- Holds the base of the cylinder that tips a harvester head. The cylinder turns about 128° on it in every work cycle.
- Two lugs, 20 mm thick with 40 mm holes, stand 80 mm apart. The cylinder's base between them is 78 mm wide, with a bronze bush 40 mm in bore and 60 mm long.
- A shim pack of about 2 mm goes on the far end.
- Load: 78 kN, pushing at 21° to the vertical when the head is upright.
- It goes in from the outer side. There, an M8 screw head can stop it turning. It stands 29 mm from the axis, square to that push.
- Greased from outside through an M8 × 1 nipple.
- 200 a year.

Bending governs. Each lug carries 39 kN, about 35 mm from the middle of its half of the bush: 39,000 × 35 / 6,283 mm³ = 217 MPa. Quenched and tempered 42CrMo4 carries that well. Its surface is induction hardened and ground to 39.94 mm, as the bush wipes it all day.

A head 52 mm across and 8 mm high stops the pin on the outer lug. A notch in its rim takes the M8 screw head. Under the head come 120 mm of lugs and gap and 2 mm of shims, then the circlip's groove. The groove lies outside both lugs, where nothing bends.

Grease enters at the head's centre and leaves by a 4 mm cross hole 60 mm down, in the middle of the bush. The notch sets that hole square to the push of the upright head. But the pin stands still while the cylinder turns, and about 90° on the push lies in line with the hole, whose mouth is then among the most strained fibres. A small cross hole raises the stress at its edge up to threefold: 3 × 217 = 651 MPa. The cylinder also pulls, with up to 54 kN, which makes 651 × 54 / 78 = 451 MPa the other way. So the edge swings by 551 MPa either way about a mean of 100 MPa, cycle after cycle. Steel of 50 HRC has a strength of over 1,600 MPa, but in the long run its polished skin bears a swing of only about 700 × (1 − 100 / 1,600) = 656 MPa either way. That is enough, but not for a rough or sharp edge; so the hole is drilled before hardening, and its mouth, which is drawn sharp, is rounded and polished.

CAD program (build123d, mm):

```python
"""Tilt base pin."""

import math
from build123d import *

PIN_PLAY = 0.06  # off the pin
LEAD_IN = 1
ARM_PIN, KNIFE_PIN, SMALL_PIN, EYE_PIN, CLEVIS_PIN = 50, 40, 30, 25, 16
FLANGE, END_PLAY = 3, 0.5
THRUST = FLANGE + END_PLAY
SHIM_T = 2
CLIPS = {CLEVIS_PIN: (15.2, 1, 3.7), EYE_PIN: (23.9, 1.2, 4.4), SMALL_PIN: (28.6, 1.5, 5), KNIFE_PIN: (37.5, 1.75, 6)}  # DIN 471: groove, thickness, lugs
PIN_HEADS = {CLEVIS_PIN: (25, 4.5), EYE_PIN: (36, 6), SMALL_PIN: (48, 12), KNIFE_PIN: (52, 8), ARM_PIN: (64, 10)}
PIN_TIP = 5
LOCK_NOTCH = 14
GREASE = (8, 1)
CROSS_HOLE_D, NIPPLE_THREAD = 4, 10  # a cross hole leads the grease out of a pin
LUG_T = 20
LINK_X = -28
LINK_HALF = 110
TILT_HUB_L = 2 * LINK_HALF + 16
TILT_LUG_X = (LINK_X - TILT_HUB_L / 2 - THRUST - LUG_T, LINK_X + TILT_HUB_L / 2 + THRUST)
TILT_RAM_X = 153.5
TILT_BASE_W = 78


def rounded_edges(points, closed=True):
    """Lines and arcs through corners (x, y) or (x, y, radius)."""
    at, ends = [Vector(*p[:2]) for p in points], []
    for k, p in enumerate(points):
        if len(p) < 3 or not p[2] or (not closed and k in (0, len(points) - 1)):
            ends.append([at[k]])
            continue
        a, b = (at[k - 1] - at[k]).normalized(), (at[(k + 1) % len(at)] - at[k]).normalized()
        half = math.acos(a.dot(b)) / 2
        ends.append([at[k] + a * p[2] / math.tan(half), at[k] + (a + b).normalized() * p[2] * (1 / math.sin(half) - 1), at[k] + b * p[2] / math.tan(half)])
    edges = []
    for k, end in enumerate(ends):
        if len(end) == 3:
            edges.append(Edge.make_three_point_arc(*end))
        if closed or k < len(ends) - 1:
            edges.append(Edge.make_line(end[-1], ends[(k + 1) % len(ends)][0]))
    return edges


def facing_up(face):
    return face if face.normal_at().Z > 0 else -face


def outline(points):
    return facing_up(Face(Wire(rounded_edges(points))))


def rod(d, a, b, mode=Mode.ADD):
    add(Solid.make_cylinder(d / 2, math.dist(a, b), Plane(a, z_dir=Vector(b) - Vector(a))), mode=mode)


def bore(d, a, b):
    rod(d, a, b, Mode.SUBTRACT)


def blind_hole(d, a, b):
    """A drilled hole with its point."""
    bore(d, a, b)
    add(Solid.make_cone(d / 2, 0, d * 0.18, Plane(b, z_dir=Vector(b) - Vector(a))), mode=Mode.SUBTRACT)


def half_section(points):
    """A turned piece's half section (radius, z), standing on the z axis."""
    return Plane.XZ.location * outline(points)


def clip_groove(d, z):
    """The corners of a DIN 471 groove that starts at z, going down."""
    groove, thick, _ = CLIPS[d]
    r = (d - PIN_PLAY) / 2
    return [(r, z), (groove / 2, z), (groove / 2, z - thick - 0.1), (r, z - thick - 0.1), (r, z - PIN_TIP + LEAD_IN), (r - LEAD_IN, z - PIN_TIP), (0, z - PIN_TIP)]


def lock_reach(d):
    """The head of a screw stands in a notch of the pin's head, so far from its axis, and keeps it from turning."""
    return PIN_HEADS[d][0] / 2 + 3


def grease_way(top, z):
    """From a nipple in a pin's end at top to a cross hole at z, which opens on the notch's side."""
    way = math.copysign(1, z - top)
    bore(GREASE[0], (0, 0, top), (0, 0, top + way * NIPPLE_THREAD))
    blind_hole(GREASE[0] - GREASE[1], (0, 0, top), (0, 0, z + way * CROSS_HOLE_D))
    bore(CROSS_HOLE_D, (0, 0, z), (ARM_PIN, 0, z))


def pin_head(d):
    head, height = PIN_HEADS[d]
    return [(0, height), (head / 2 - LEAD_IN, height), (head / 2, height - LEAD_IN), (head / 2, 0), ((d - PIN_PLAY) / 2, 0)]


OUTER_LUG_X = TILT_RAM_X + TILT_BASE_W / 2 + 1
TILT_GRIP = OUTER_LUG_X + LUG_T - TILT_LUG_X[1]
BASE_GREASE_Z = TILT_RAM_X - OUTER_LUG_X - LUG_T
d = KNIFE_PIN
grip = TILT_GRIP + SHIM_T
locked = True
greased_at = BASE_GREASE_Z

height = PIN_HEADS[d][1]
with BuildPart() as pin:
    revolve(half_section([*pin_head(d), *clip_groove(d, -grip - 0.2)]), Axis.Z)
    if locked:
        bore(LOCK_NOTCH, (lock_reach(d), 0, 0), (lock_reach(d), 0, height))
    if greased_at:
        grease_way(height, greased_at)

result = pin.part
```
